The drone's small electronics need a shelf above its power board, in the 88 mm gap between two battery packs. Datum: hull centre, y to the tail.

Posts with M4 threads stand at (±35, -48) and (±35, 100). The packs run from y = -78 to 128. Straps, 20 mm wide and 1.5 mm thick, lie on their inner faces at y = -8 and 58, and need finger room.

Units fixed from below by M3 screws: radio (±22, -60); modem (±22, 108); three regulators at x = -22, 0 and 22, each at y = 55 and 81. The flight controller, 46 x 68 mm, sits at the centre on adhesive pads. Leads rise from a row on the board at y = 38.5, between x = -29 and 30.

The units weigh 0.22 kg together, three times that in a hard landing. 100 a year.

A flat shelf is enough for 0.22 kg: 1.5 mm 5052-H32, laser-cut and anodised. It is 81 mm wide and 206 mm long, as long as the packs, and leaves 3.5 mm to each pack. At the straps, notches 30 mm long and 3 mm deep widen that to 6.5 mm. The strap takes 1.5 mm of it and leaves 5 mm, where a finger needs about 16 mm, so with the pack in no finger gets to the strap beside the shelf. At y = 58 deeper notches can't give it, because the outer regulators, 19 mm wide, end only 12.5 mm from the packs. At y = -8 notches 14 mm deep would, beside the flight controller, but then the two pairs of straps would be handled differently. I therefore have each strap laid while its pack is out, when the empty bay adds its 64 mm and the fingers have 64 + 5 = 69 mm. The strap's inner end is drawn up through the notch and laid over the units before the pack goes in, and the hand takes it from there to close the strap on top of the pack. The price is that if an end slips down beside the shelf, the pack must come out again, so this order belongs in the instructions for changing packs.

The board's leads come up through a slot 70 x 10 mm at y = 38.5, so none has to go round the edge. The price is that only 4.5 mm of sheet remains at each end of it, slantwise to the strap's notch. I checked that section with the whole landing load of 6.5 N at mid-span between posts 148 mm apart: 6.5 x 148 / 4 = 240 N mm on 3.4 mm³, or 71 MPa, which this alloy bears easily.

Four 4.5 mm holes take the post screws and ten 3.4 mm holes the units. No hole lies under the flight controller's pads.

The part in OpenSCAD (millimetres):

```openscad
// Deck.

$fn = 96;

PACK_Y = 25;
PACK_L = 206;
TRAY_SCREW_X = 35;
STRAP_YS = [-8, 58];
STRAP_W = 20;
BOARD_Y = 20;
HEADER_Y = 18.5;
DECK_POST_YS = [-48, 100];
DECK_W = 81;
DECK_T = 1.5;
// for the board's leads and the straps, which are laid while the packs are out
DECK_SLOT = [70, 10];
DECK_NOTCH = [6, STRAP_W + 10];
RADIO = [[0, -60], [56, 30, 16], 44];
MODEM = [[0, 108], [56, 34, 16], 44];
REGULATOR_XS = [-22, 0, 22];
REGULATOR_Y = 68;
REGULATOR_PITCH = 26;
// clearance holes
CLEAR_M3 = 3.4;
CLEAR_M4 = 4.5;

function both_sides(x, ys) = [for (y = ys, side = [-1, 1]) [side * x, y]];

DECK_POSTS = both_sides(TRAY_SCREW_X, DECK_POST_YS);
UNIT_SCREWS = concat(
    both_sides(RADIO[2] / 2, [RADIO[0][1]]),
    both_sides(MODEM[2] / 2, [MODEM[0][1]]),
    [for (x = REGULATOR_XS, side = [-1, 1]) [x, REGULATOR_Y + side * REGULATOR_PITCH / 2]]
);

module rounded_rectangle(size, r) {
    offset(r = r)
        square([size[0] - 2 * r, size[1] - 2 * r], center = true);
}

module slot(size) {
    hull()
        for (side = [-1, 1])
            translate([side * (size[0] - size[1]) / 2, 0])
                circle(d = size[1]);
}

module holes(places, d) {
    for (p = places)
        translate(p)
            circle(d = d);
}

module deck() {
    linear_extrude(height = DECK_T)
        difference() {
            translate([0, PACK_Y])
                rounded_rectangle([DECK_W, PACK_L], 6);
            for (p = both_sides(DECK_W / 2, STRAP_YS))
                translate(p)
                    rounded_rectangle(DECK_NOTCH, 2);
            translate([0, BOARD_Y + HEADER_Y])
                slot(DECK_SLOT);
            holes(DECK_POSTS, CLEAR_M4);
            holes(UNIT_SCREWS, CLEAR_M3);
        }
}

deck();
```
